Two voice speakers sit in the head of a service robot, behind grilles that face rearward. Their holder also ties the robot's rear frame to the top deck.

Datum: top deck's upper face, robot's middle; y rearward, mm.
- Speakers: 52 square, 106 g, M3 holes 42 apart, basket 47 across. Centres at x = ±88, z = 70.5; mounting face at y = 170, fitted from behind.
- Deck: M4 screws from below at (±45, 154).
- Rear frame: two forked lugs, 24 wide, flush with the deck's upper face, at (±85, 154). They slide in from behind under slack M4 screws and are then clamped from below.
- An emergency-stop switch reaches forward to y = 154 at x = 0, z = 105.5. Its wires loop on forward to about y = 135, then run back beneath it to the rear frame.
- Load: 60 N rearward or forward, shared by the lugs.
- 2,000 a year.

The job needs a horizontal foot and an upright face: one bend. I laser it from 2 mm DX51D, whose zinc is protection enough inside the head.

The foot is 210 mm wide and runs across both lugs and both deck screws. It carries four clinched M4 nuts, so the foot's screws are driven from below and no one has to hold a nut inside the head. The same foot clamps the forked lugs.

The upright face splits into two ears, 58 mm wide at the top. Between them it stops 24 mm above the deck, which leaves a 118 mm gap for the stop switch and its wires.

Each ear has a 48 mm hole, which passes the 47 mm basket, and four clinched M3 nuts on the 42 mm square. The speakers are then screwed on from the rear.

CAD program (CadQuery, mm):

```python
"""Speaker bracket, drawn in its place in the robot: z = 0 is the floor, and the top deck's upper face lies at z = 897.5 (TOP_DECK)."""

import cadquery as cq

GRILLE_X = 88
GRILLE_Z = 968
CLINCH_HOLE = {3: 4.2, 4: 5.4, 5: 6.4}
SHEET = 2
FLOORS = (240, 588)
DRIVE_RISE = 309.5
TOP_DECK = FLOORS[1] + DRIVE_RISE
LUG_AT = (85, 154)
LUG_W = 24
SPEAKER_Y, SPEAKER, SPEAKER_HOLES, SPEAKER_FOOT = 170, 52, 42, (45, LUG_AT[1])
SIDES = (-1, 1)


def front_view(y):
    """The sketch plane across the robot at y: x to the right, z up; it extrudes toward the front."""
    return cq.Workplane("XZ", origin=(0, y, 0))


def corners(pitch, x=0, y=0):
    return [(x + i * pitch[0] / 2, y + j * pitch[1] / 2) for i in SIDES for j in SIDES]


def both_sides(x, *rest):
    return [(side * x, *rest) for side in SIDES]


def symmetric(points, r):
    """An outline from the corners of its right half, rounded."""
    points = [*points, *[(-x, y) for x, y in points[::-1]]]
    return cq.Sketch().polygon([*points, points[0]]).vertices().fillet(r)


SPEAKER_SCREWS = [p for side in SIDES for p in corners((SPEAKER_HOLES, SPEAKER_HOLES), side * GRILLE_X, GRILLE_Z)]

edge, top = SPEAKER / 2 + 3, GRILLE_Z + SPEAKER / 2 + 3
low, half = TOP_DECK + 6, LUG_AT[0] + LUG_W / 2 + 8
front, bend = SPEAKER_FOOT[1] - 8, 2 * SHEET

outline = symmetric([(half + 6, low), (GRILLE_X + edge, GRILLE_Z - edge), (GRILLE_X + edge, top), (GRILLE_X - edge, top), (GRILLE_X - edge, low + 18)], 4)
plate = front_view(SPEAKER_Y).placeSketch(outline).extrude(SHEET)

flange = (
    cq.Workplane("YZ")
    .moveTo(front, TOP_DECK)
    .lineTo(SPEAKER_Y - bend, TOP_DECK)
    .tangentArcPoint((SPEAKER_Y, TOP_DECK + bend), relative=False)
    .lineTo(SPEAKER_Y, low + 10)
    .lineTo(SPEAKER_Y - SHEET, low + 10)
    .lineTo(SPEAKER_Y - SHEET, TOP_DECK + bend)
    .tangentArcPoint((SPEAKER_Y - bend, TOP_DECK + SHEET), relative=False)
    .lineTo(front, TOP_DECK + SHEET)
    .close()
    .extrude(half, both=True)
)

bracket = (
    plate.union(flange)
    .copyWorkplane(cq.Workplane("XY", origin=(0, 0, TOP_DECK + SHEET)))
    .pushPoints(both_sides(*SPEAKER_FOOT) + both_sides(*LUG_AT))
    .circle(CLINCH_HOLE[4] / 2)
    .cutBlind(-SHEET)
    .copyWorkplane(front_view(SPEAKER_Y))
    .pushPoints(both_sides(GRILLE_X, GRILLE_Z))
    .circle((SPEAKER - 4) / 2)
    .cutBlind(SHEET)
    .copyWorkplane(front_view(SPEAKER_Y))
    .pushPoints(SPEAKER_SCREWS)
    .circle(CLINCH_HOLE[3] / 2)
    .cutBlind(SHEET)
)

result = bracket
```
